When a robot's turret overruns its range, a steel pin under it strikes a fixed block on the base. This is that block.

- Blow: up to 50 kN, sideways, from either side. The pin is meant to bend. The block must survive and be used again.
- Seat: a slot in the iron deck, 7 mm deep and 35.2 mm wide between the faces that take the blow. An M16 thread, 22 mm deep, lies in its floor, midway between those faces and 144 mm from the turret's axis. The slot is open outward, and its walls run straight from 126.1 mm to about 158 mm from that axis, where the deck ends.
- Pin: 25 mm thick, on a radius of 148 mm. Its tip passes 9 mm above the deck.
- A pad 25 mm wide, 22 high and 5 thick is stuck on each struck side, from 1 mm above the deck.
- A turning flange of 124 mm radius passes inside the block.
- Need: 300 a year.

The slot already fixes the width, and 35 mm square bright bar fits it with 0.2 mm of play. So I saw the block from C45 bar and only drill and counterbore it. Its inner face then clears the turning flange by 2.5 mm.

The height is 31 mm: 7 in the slot, 1 to the pad, 22 behind the pad and 1 over it. The pin's tip meets the upper 15 mm.

The slot's wall takes the push, not the screw: 50 kN on about 31 × 7 mm is 230 MPa. The screw only stops the block from tipping. As the pin bends, it leans on the block's top edge, 27.5 mm above the middle of the slot's wall, and the screw is 17.5 mm from the edge it would tip over, so it sees up to 50 × 27.5 / 17.5 = 79 kN. An M16 of class 12.9 bears well over that. Its head sits in a 25 mm counterbore, 17 deep. Whether the 5 mm walls beside it survive the blow is to be tested.

CAD program (OpenSCAD, mm):

```openscad
// Stop block. z = 0 is its underside, on the slot's floor 7 mm under the deck's top; the screw's axis is at x = y = 0.

$fn = 96;

clearance = 17.5;
head = 24;  // ISO 4762
stop_block = [35, 31];
stop_grip = 14;
eps = 0.01;

// Through hole from z = 0 up, with a counterbore from the grip's top.
module screw_hole() {
    translate([0, 0, -eps])
        cylinder(d = clearance, h = stop_grip + 2 * eps);
    translate([0, 0, stop_grip])
        cylinder(d = head + 1, h = stop_block[1] - stop_grip + eps);
}

difference() {
    translate([-stop_block[0] / 2, -stop_block[0] / 2, 0])
        cube([stop_block[0], stop_block[0], stop_block[1]]);
    screw_hole();
}
```
